- Joins two arms that stick out from a lift frame, one pair at each end of the vehicle, and keeps them parallel.
- The arms are 30 x 30 mm tubes with their inner faces 524 mm apart. The piece is welded between them, level with them above and below. Beside it, a roller's bracket is screwed flat onto the top of each arm, its edge 2 mm from the arm's inner face.
- A round M12 sensor, 66 mm long, looks straight outward through it, 150 mm to one side of the middle at mid-height. It is held by a nut 18 mm across flats on each face.
- At the front, a second tube with a safety bar is welded underneath: about 7 kg, centred some 60 mm further out than this piece, with a push of up to 110 N acting 71 mm below this piece's centreline.
- Coated for indoor use. 300 a year.

This is a spacer first, a sensor mount second. Both jobs suit a piece of 40 x 30 x 2.5 hollow section in S235, sawn square to 524 mm.

The 30 mm height matches the arms, so top and bottom come out level. The two upright sides take plain fillets. Along top and bottom the weld fills the groove at the arm's rounded corner, and is ground flush so that the roller's bracket lies flat. The height also gives the 18 mm nuts a flat face. A closed section resists twist, which is what the safety bar puts in: 110 N × 71 mm = 8 N m from the push, and 69 N × 60 mm = 4 N m the same way from its weight. Together that is 12 N m, a small load for this tube.

The only machining is a 12.5 mm hole through both walls for the sensor. The two walls, 40 mm apart, hold its barrel straight with no bracket. Front and rear pieces are identical; the rear one is turned half round, so its sensor comes out on the opposite side.

The model, in CadQuery:

```python
"""Upper cross."""

import cadquery as cq

END_Y = 277
END_ARM = (30, 30, 2.5)
UPPER_CROSS = (40, 30, 2.5)
DOCK_SENSOR_Y = 150
M12_HOLE = 12.5


def box_tube(size, length, plane):
    """Hollow section (width, height, wall), centred on the plane's origin and running along its z."""
    width, height, wall = size
    outside = cq.Sketch().rect(width, height).vertices().fillet(2 * wall)
    inside = cq.Sketch().rect(width - 2 * wall, height - 2 * wall).vertices().fillet(wall)
    bore = cq.Workplane(plane).placeSketch(inside).extrude(length / 2, both=True)
    return cq.Workplane(plane).placeSketch(outside).extrude(length / 2, both=True).cut(bore)


CROSS_HALF = END_Y - END_ARM[0] / 2

sensor_hole = (
    cq.Workplane("YZ")
    .center(DOCK_SENSOR_Y, 0)
    .circle(M12_HOLE / 2)
    .extrude(UPPER_CROSS[0] / 2, both=True)
)
cross = box_tube(UPPER_CROSS, 2 * CROSS_HALF, "XZ").cut(sensor_hole)

result = cross
```
